Torque of up to 13.5 N·m passes from axle to wheel through this part, at each corner of a crawler that works under water. Measured outward from the end face of the chain sprocket, which is 34 mm across and has a keyway open to 12.8 mm radius, the 15 mm axle ends at 45.65 mm and its 5 × 5 × 20 mm key is centred at 13.65 mm. The wheel has a 25 mm bore, its inner face lies at 18.65 mm, and four M4 screws on a 34 mm circle come through it from outside. An axle screw with a 25 mm washer must press this part against the sprocket. A landing adds 425 N of radial load. We need 48 a year, and wheels must come off without disturbing the axle.

Key and clamp loads meet in a thin section that stays wet, so I choose 316. The hub is turned from bar and its keyway is broached.

A 30 mm nose bears on the sprocket outside the sprocket's own keyway. Next comes a 46 × 10 mm flange with four tapped M4 holes for the wheel. A 25 mm pilot then carries the wheel's bore, so the screws do not have to centre it.

The pilot runs on to 47.65 mm, 2 mm past the axle's end. Without that the washer would land on the axle and the hub would stay loose.

Over the keyway 2.7 mm of wall remains. The key pushes with 13,500/7.5 = 1800 N, on 15 × 2 mm of flank: 60 MPa. Each wheel screw has to pass on about 13,500/(17 × 4) = 200 N.

CAD program (CadQuery, mm):

```python
"""Hub. z runs outward along the axle; the sprocket's end face, from which the brief measures, lies at z = 41.35."""

import cadquery as cq

SPROCKET_T = 5.3
SPROCKET_HUB = 34
SPROCKET_L = 25
CHAIN_Z = 19
AXLE_END_D = 15
SPROCKET_Z = CHAIN_Z - SPROCKET_T / 2
HUB_Z = SPROCKET_Z + SPROCKET_L  # the sprocket's end face, which the axle screw clamps the hub against
HUB_KEY = (55, 5, 20, AXLE_END_D)
KEY_TOP = {4: 7.8, 5: 9.8, 6: 12.8}
WHEEL_Z = (41, 89)
WEB_Z = (60, 65)
HUB_PILOT = 25
HUB_FLANGE = 46
HUB_FLANGE_T = 10
HUB_PCD = 34


r, bore, back, end = HUB_PILOT / 2 - 0.015, AXLE_END_D / 2, WEB_Z[0] - HUB_FLANGE_T, WHEEL_Z[1]
seat = SPROCKET_HUB / 2 - 2  # it bears on the sprocket, outside its keyway
flange = [(seat, back), (HUB_FLANGE / 2 - 0.5, back), (HUB_FLANGE / 2, back + 0.5), (HUB_FLANGE / 2, WEB_Z[0] - 0.5), (HUB_FLANGE / 2 - 0.5, WEB_Z[0]), (r, WEB_Z[0])]

hub = (
    cq.Workplane("XZ")
    .polyline([(bore, HUB_Z + 0.5), (bore + 0.5, HUB_Z), (seat, HUB_Z), *flange, (r, end - 0.5), (r - 0.5, end), (bore, end)])
    .close()
    .revolve(360, (0, 0), (0, 1))
)

keyway = cq.Workplane("XY", origin=(0, 0, HUB_Z)).box(
    KEY_TOP[HUB_KEY[1]], HUB_KEY[1], end - HUB_Z, centered=(False, True, False)
)

holes = (
    cq.Workplane("XY", origin=(0, 0, WEB_Z[0]))
    .polarArray(HUB_PCD / 2, 45, 360, 4)
    .circle(4 / 2)
    .extrude(-HUB_FLANGE_T)
)  # tapped M4

result = hub.cut(keyway).cut(holes)
```
